The chassis of a plug-in server power supply, 265×73.5×40 mm, carries everything else. Positions from its rear lower near corner (x forward, y across, z up):
- Board standoffs, 5.35 barrel, (x,y): (5.5,8) (5.5,61) (57,9.5) (82,53.5) (201.5,31) (234,62) (177.5,62); earth post (244,60).
- Fan 40×40×56, holes 32 apart, axis (y,z) (21.1,20), blowing forward. Flanges at x 207.7–213, 233.3–242.5, 259.1–263.7; between them its corners are cut back, which leaves room for tabs.
- Fan guard: a separate slotted steel plate, 0.5 thick, clamped between fan and front panel. It keeps fingers out of the windows that the handle's ears leave, and must be fitted.
- Front openings: inlet 20×27.5 at (53.8,22), lamp 4 at (61,3.5).
- Handle pivots, 3 mm, at x 269.3, z 20; arms' near faces y 4.05 and 37.05; pull 100 N.
- Latch leaf: riveted against the far wall at x 201, 209, z 19.3, then 0.9 clear of it; teeth 1 thick, 14 apart, x 248.5–258; swings inward 4.6 at the front.
- Cover closes roof, and near side to x 196; M3 screws at (x,y) (5,69.1) (145,69.1) (253,69.1), sideways (x,z) (200.4,27.3), through the floor (18,11) (114,11).
- Rear grille: far-wall screws (x,z) (6,18) (6,32).
50,000 a year, no welding.

With this many fixings and no welding, one folded sheet is the natural chassis: galvanised steel, 0.8 mm, from a progressive die. It gives the floor, the far wall with an 8 mm ledge for the cover, the short near wall and the front panel. The panel is bent from the near wall and screwed to the far wall and floor.

The fan is as tall as the case, so the floor is open beneath it. The cut edge is turned up 14 mm, which stiffens it.

The handle's ears are cut from the panel and turned forward. Half of 100 N on the near one, over a 3.2 mm lever and a 10.4 mm foot, gives 144 MPa.

M3 would find only 1.6 turns in the sheet. Collars drawn 1 mm high make that 3.6.

The teeth get slots 2 mm high, and a dimple between them holds the leaf 0.9 mm off the wall. A notch in the panel stops the leaf after 4.6 mm.

CAD program (FreeCAD, mm):

```python
"""Base."""

import FreeCAD as App
import Part
from FreeCAD import Vector
from math import radians, tan

LENGTH, WIDTH, HEIGHT = 265, 73.5, 40  # CRPS
T, R = 0.8, 0.8  # sheet and inside radius
BEND = R + T  # from a sheet's outside to the end of its bend
RELIEF = BEND + T / 2  # how far a relief reaches
PLAY, LAP = 0.1, 0.03  # LAP lies between two flanges of one sheet
PANEL = LENGTH - T  # back of the front panel
SEAM = 196  # the cover's wall ends, the base's begins
TAB_R, SIDE_SCREW = 4.4, (200.4, 27.3)  # the cover's side tab
SIDE_HOLE, SIDE_HOLE_D = (201, 9.5), 2.5
LIP, POST = 5, 14  # the base's lip behind the cover's wall, and the post on it
LEDGE = 8  # the far wall's top flange
COVER_SCREWS, COVER_SCREW_Y = (5, 145, 253), 69.1
GRILLE_SCREWS, CORNER_X, CORNER_Z = [(6, 18), (6, 32)], 258.5, (6.2, 32.2)
FEET, FOOT, FOOT_STEP, FOOT_SCREW = (18, 114), (10, 15), (3.2, 5), 11  # the cover's wall is screwed to the floor
SILL_Y, LINTEL_Y = (43.5, 54.5), (43.5, 64)  # the panel's flanges below and above the inlet
M3, HEAD, SINK, COLLAR = 3, 5.5, 0.5, 1  # thread, head, depth of a countersink, height of a collar
FAN = 40
FAN_PITCH = 32
FAN_Y = 21.1
FAN_Z = HEIGHT / 2
FAN_HEAD = 5.4
WINDOWS = [(207.3, 213.8), (232.5, 243.3), (258.3, LENGTH)]  # for the fan's three flanges
TABS = [(a[1], b[0]) for a, b in zip(WINDOWS, WINDOWS[1:])]
WINDOW_Y = 40.8
TAB_Y = 10.4
GUARD_RINGS, GUARD_SPOKES, GUARD_WEB = [(14.9, 18.6), (10.2, 14)], (40, 65, 90, 115, 140), 0.9
HATCH_Y = FAN_Y + FAN / 2 + 0.2
HATCH_WALL = 14
EAR_WINDOW = [(7, 4.8), (15.2, 11.8), (17.1, 11.8)]  # half of the window that an ear is cut from, about the fan's axis
FAN_SCREWS = [(FAN_Y + a * FAN_PITCH / 2, FAN_Z + b * FAN_PITCH / 2) for a in (-1, 1) for b in (-1, 1)]
PIVOT_X, PIVOT_Z, EAR, EAR_Y = 269.3, HEIGHT / 2, 7.2, (3.2, 36.2)  # near faces of the ears
NEAR_FOOT, EAR_SLIT = 10.4, 4
FAR_FOOT = 22  # the far ear's foot stiffens the panel
PIVOT_HOLE = 3.2
LATCH_T = 1
LATCH_Z = 19.3
LATCH_RIVETS = (201, 209)
JOGGLE = 0.9
LATCH_Y = WIDTH - T - JOGGLE - LATCH_T / 2
LATCH_TRAVEL = 4.6
TOOTH_X = (248.5, 258)
TOOTH_SPAN = 15
REST_D = 3
RIVET_HOLE = 2.6
INLET_Y = 53.8
INLET_Z = 22
INLET_CUT = (20, 27.5)
LAMP, LAMP_D = (61, 3.5), 4
EARTH = (244, 60)
STANDOFF_D = 5.35
CLINCH = 0.05
MOUNTS = [(5.5, 8), (5.5, 61), (57, 9.5), (82, 53.5), (201.5, 31), (234, 62), (177.5, 62)]

NEAR = Vector(0, -1, 0)
FAR = Vector(0, 1, 0)
FRONT = Vector(1, 0, 0)
ABOVE = Vector(0, 0, 1)
BELOW = Vector(0, 0, -1)
PLANES = {"XY": (FRONT, FAR), "YZ": (FAR, ABOVE), "ZX": (ABOVE, FRONT)}

# each screw or rivet: a point on the outside, and the way it faces
ON_COVER = [(Vector(x, COVER_SCREW_Y, HEIGHT), ABOVE) for x in COVER_SCREWS] + [(Vector(SIDE_SCREW[0], 0, SIDE_SCREW[1]), NEAR)]
ON_GRILLE = [(Vector(x, WIDTH, z), FAR) for x, z in GRILLE_SCREWS]
ON_CORNER = [(Vector(CORNER_X, WIDTH, z), FAR) for z in CORNER_Z] + [(Vector(CORNER_X, sum(SILL_Y) / 2, 0), BELOW)]
ON_FEET = [(Vector(x, FOOT_SCREW, 0), BELOW) for x in FEET]
BASE_COLLARS = ON_COVER + [(at - way * LAP, way) for at, way in ON_CORNER]
ON_FAN = [(Vector(LENGTH, y, z), FRONT) for y, z in FAN_SCREWS]
ON_LATCH = [(Vector(x, WIDTH, LATCH_Z), FAR) for x in LATCH_RIVETS]
LATCH_REST = Vector(sum(TOOTH_X) / 2, WIDTH, LATCH_Z)


def around(middle, size):
    return middle - size / 2, middle + size / 2


def block(x, y, z):
    """A box between two values on each axis."""
    return Part.makeBox(x[1] - x[0], y[1] - y[0], z[1] - z[0], Vector(x[0], y[0], z[0]))


def prism(points, way):
    return Part.Face(Part.makePolygon([*points, points[0]])).extrude(way)


def slot(x, y, z, length, width):
    """A slot along X, centred on x and z, from y to y + T."""
    a, b = around(x, length - width)
    r = width / 2
    edges = [
        Part.LineSegment(Vector(a, y, z - r), Vector(b, y, z - r)).toShape(),
        Part.Arc(Vector(b, y, z - r), Vector(b + r, y, z), Vector(b, y, z + r)).toShape(),
        Part.LineSegment(Vector(b, y, z + r), Vector(a, y, z + r)).toShape(),
        Part.Arc(Vector(a, y, z + r), Vector(a - r, y, z), Vector(a, y, z - r)).toShape(),
    ]
    return Part.Face(Part.Wire(edges)).extrude(FAR * T)


def fold(plane, span, *points):
    """Bent sheet whose middle runs through the points, from span[0] to span[1] along the plane's normal."""
    u, v = PLANES[plane]
    normal = u.cross(v)
    bend = R + T / 2
    middle = [normal * span[0] + u * a + v * b for a, b in points]
    edges, ends = [], []
    for path in (middle, middle[::-1]):  # along one side of the sheet, back along the other
        ways = [(b - a).normalize() for a, b in zip(path, path[1:])]
        sides = [normal.cross(way) * (T / 2) for way in ways]
        start, last = path[0] + sides[0], path[-1] + sides[-1]
        ends += [start, last]
        for i, corner in enumerate(path[1:-1]):  # every bend is square
            a = corner - ways[i] * bend + sides[i]
            b = corner + ways[i + 1] * bend + sides[i + 1]
            centre = corner - ways[i] * bend + ways[i + 1] * bend
            crown = centre + (corner - centre).normalize() * (a - centre).Length
            edges.append(Part.LineSegment(start, a).toShape())
            edges.append(Part.Arc(a, crown, b).toShape())
            start = b
        edges.append(Part.LineSegment(start, last).toShape())
    edges.append(Part.LineSegment(ends[1], ends[2]).toShape())
    edges.append(Part.LineSegment(ends[3], ends[0]).toShape())
    section = Part.Wire(Part.sortEdges(edges)[0])
    return Part.Face(section).extrude(normal * (span[1] - span[0]))


def countersink(body, places, head):
    for at, way in places:
        cone = Part.makeCone(head / 2, head / 2 - SINK, SINK, at, -way)
        body = body.cut(cone).cut(Part.makeCylinder(head / 2 - SINK, T, at, -way))
    return body


def collar(body, places):
    """Drawn collars, tapped M3, in the sheet under the one that the screws bear on."""
    for at, way in places:
        sheet = at - way * T
        body = body.fuse(Part.makeCylinder((M3 + T) / 2, T + COLLAR, sheet, -way))
        body = body.cut(Part.makeCylinder(M3 / 2, T + COLLAR, sheet, -way))
    return body


def guard_slots(spokes):
    """Two rings of slots about the fan's axis."""
    centre = Vector(PANEL, FAN_Y, FAN_Z)
    rings = [
        Part.makeCylinder(outer, T, centre, FRONT).cut(Part.makeCylinder(inner, T, centre, FRONT))
        for inner, outer in GUARD_RINGS
    ]
    slots = rings[0].fuse(rings[1])
    for angle in spokes:
        web = block((PANEL, LENGTH), around(FAN_Y, FAN), around(FAN_Z, GUARD_WEB))
        web.rotate(centre, FRONT, angle)
        slots = slots.cut(web)
    return slots


mid, end, hatch = T / 2, PANEL - PLAY, WINDOWS[0][0]

# floor, far wall and its ledge; near wall with the tabs over the fan
base = (
    fold("YZ", (0, end), (RELIEF + T, mid), (WIDTH - mid, mid), (WIDTH - mid, HEIGHT - T - mid), (WIDTH - LEDGE, HEIGHT - T - mid))
    .fuse(fold("YZ", (SEAM + PLAY, hatch - T), (RELIEF + T, mid), (mid, mid), (mid, HEIGHT - RELIEF)))
    .fuse(block((SEAM + PLAY, hatch - T), (0, T), (RELIEF, HEIGHT - T)))
    .fuse(block((hatch - T, hatch), (0, T), (RELIEF, HEIGHT - RELIEF)))
    .fuse(block((hatch, LENGTH - RELIEF), (0, T), (0, HEIGHT - RELIEF)))
)
for tab in TABS:
    base = base.fuse(fold("YZ", tab, (mid, HEIGHT - RELIEF), (mid, HEIGHT - mid), (TAB_Y, HEIGHT - mid)))

# the floor is open under the fan, and turned up beside it
base = base.cut(block((hatch - T, end), (T, HATCH_Y + RELIEF), (0, T)))
base = base.fuse(fold("YZ", (hatch, end), (HATCH_Y + RELIEF, mid), (HATCH_Y + mid, mid), (HATCH_Y + mid, HATCH_WALL)))

# seat of the cover's tab
base = base.cut(slot(SIDE_SCREW[0] - TAB_R, 0, SIDE_SCREW[1], 4 * TAB_R + 0.6, 2 * TAB_R + 0.6))
base = base.cut(Part.makeCylinder(SIDE_HOLE_D / 2, T, Vector(SIDE_HOLE[0], 0, SIDE_HOLE[1]), FAR))

# lip behind the cover's wall; its post carries the side screw's collar
lip_end, flag = SEAM + PLAY - T, 2 * TAB_R + 0.6 - 2 * T
base = base.fuse(fold("YZ", (0, lip_end), (RELIEF + T, mid), (T + mid, mid), (T + mid, LIP)))
base = base.fuse(block((lip_end - POST, lip_end), (T, 2 * T), (LIP, SIDE_SCREW[1] + T + flag / 2)))
for x in FEET:
    base = base.cut(block(around(x, FOOT[0] + T), (0, FOOT_STEP[1] + T), (0, LIP)))
base = base.fuse(slot(SIDE_SCREW[0] - TAB_R, T, SIDE_SCREW[1] + T, 2 * TAB_R + flag, flag))

# front panel, bent from the near wall and screwed to the far one above and below the latch
notch, inside, under_ledge = around(LATCH_Z, TOOTH_SPAN + 1), WIDTH - T - mid - LAP, HEIGHT - T - BEND - PLAY
base = base.fuse(fold("XY", (0, HEIGHT), (LENGTH - RELIEF, mid), (LENGTH - mid, mid), (LENGTH - mid, WIDTH - T - RELIEF)))
for span in ((RELIEF, notch[0]), (notch[1], under_ledge)):
    base = base.fuse(fold("XY", span, (LENGTH - mid, WIDTH - T - RELIEF), (LENGTH - mid, inside), (CORNER_X - 4, inside)))

# its flanges: one is screwed to the floor, the other lies under the cover
base = base.cut(block((PANEL, LENGTH), (WINDOW_Y - T - 2 * PLAY, WIDTH), (HEIGHT - T, HEIGHT)))
for (a, b), edge, z, root in ((SILL_Y, 0, T + LAP + mid, T + RELIEF), (LINTEL_Y, HEIGHT, HEIGHT - T - mid, HEIGHT - T - RELIEF)):
    base = base.cut(block((PANEL, LENGTH), (a - T, b + T), sorted((edge, root))))
    base = base.fuse(fold("ZX", (a, b), (root, LENGTH - mid), (z, LENGTH - mid), (z, CORNER_X - 4)))
base = base.cut(block((PANEL, LENGTH), (LATCH_Y - LATCH_T / 2 - LATCH_TRAVEL, WIDTH), notch))

guard = guard_slots(GUARD_SPOKES)
wedge = FAN * tan(radians(GUARD_SPOKES[0]))
window = [(y, -z) for y, z in EAR_WINDOW] + EAR_WINDOW[::-1]
for side in (1, -1):
    sector = [(0, 0), (FAN, -wedge), (FAN, wedge)]
    guard = guard.cut(prism([Vector(PANEL, FAN_Y + side * y, FAN_Z + side * z) for y, z in sector], FRONT * T))
    base = base.cut(prism([Vector(PANEL, FAN_Y + side * y, FAN_Z + side * z) for y, z in window], FRONT * T))
inlet = block((PANEL, LENGTH), around(INLET_Y, INLET_CUT[0]), around(INLET_Z, INLET_CUT[1]))
inlet = inlet.makeFillet(1, [e for e in inlet.Edges if e.BoundBox.XLength > T / 2])
base = base.cut(guard).cut(inlet).cut(Part.makeCylinder(LAMP_D / 2, T, Vector(PANEL, *LAMP), FRONT))

# handle ears, cut out of the panel and turned forward
base = base.cut(block((LENGTH - EAR_SLIT, LENGTH), (0, EAR_Y[0] + 2 * T), around(PIVOT_Z, NEAR_FOOT + 2 * T)))
roots = [(LENGTH - EAR_SLIT, mid), (LENGTH - mid, mid)], [(LENGTH - mid, EAR_Y[1] + T + RELIEF)]
heel, tip = LENGTH + R + PLAY, PIVOT_X + EAR / 2
for y, foot, root in zip(EAR_Y, (NEAR_FOOT, FAR_FOOT), roots):
    base = base.fuse(fold("XY", around(PIVOT_Z, foot), *root, (LENGTH - mid, y + mid), (heel, y + mid)))
    outline = [(heel, -foot / 2), (tip, -EAR / 2), (tip, EAR / 2), (heel, foot / 2)]
    ear = prism([Vector(x, y, PIVOT_Z + z) for x, z in outline], FAR * T)
    ear = ear.makeFillet(3, [e for e in ear.Edges if e.BoundBox.YLength > T / 2 and e.CenterOfMass.x > PIVOT_X])
    pivot = Part.makeCylinder(PIVOT_HOLE / 2, T, Vector(PIVOT_X, y, PIVOT_Z), FAR)
    base = base.fuse(ear.cut(pivot))

# slots for the latch's teeth, and between them the dimple that the leaf is sprung against
for side in (-1, 1):
    tooth_z = around(LATCH_Z + side * (TOOTH_SPAN - LATCH_T) / 2, LATCH_T + 1)
    base = base.cut(block((TOOTH_X[0] - 0.5, TOOTH_X[1] + 0.5), (WIDTH - T, WIDTH), tooth_z))
inner, outer = [
    Part.makeCone(REST_D / 2 + JOGGLE, REST_D / 2, JOGGLE, rest, NEAR)
    for rest in (LATCH_REST + NEAR * T, LATCH_REST)
]
base = base.fuse(inner).cut(outer)

for x, y in [*MOUNTS, EARTH]:
    base = base.cut(Part.makeCylinder((STANDOFF_D + CLINCH) / 2, T, Vector(x, y, 0)))
base = countersink(base, ON_GRILLE + ON_CORNER + ON_FEET, HEAD)
base = countersink(base, ON_FAN, FAN_HEAD)
base = countersink(base, ON_LATCH, RIVET_HOLE + 2 * SINK)
base = collar(base, BASE_COLLARS)

result = base.removeSplitter()
Part.show(result)
```
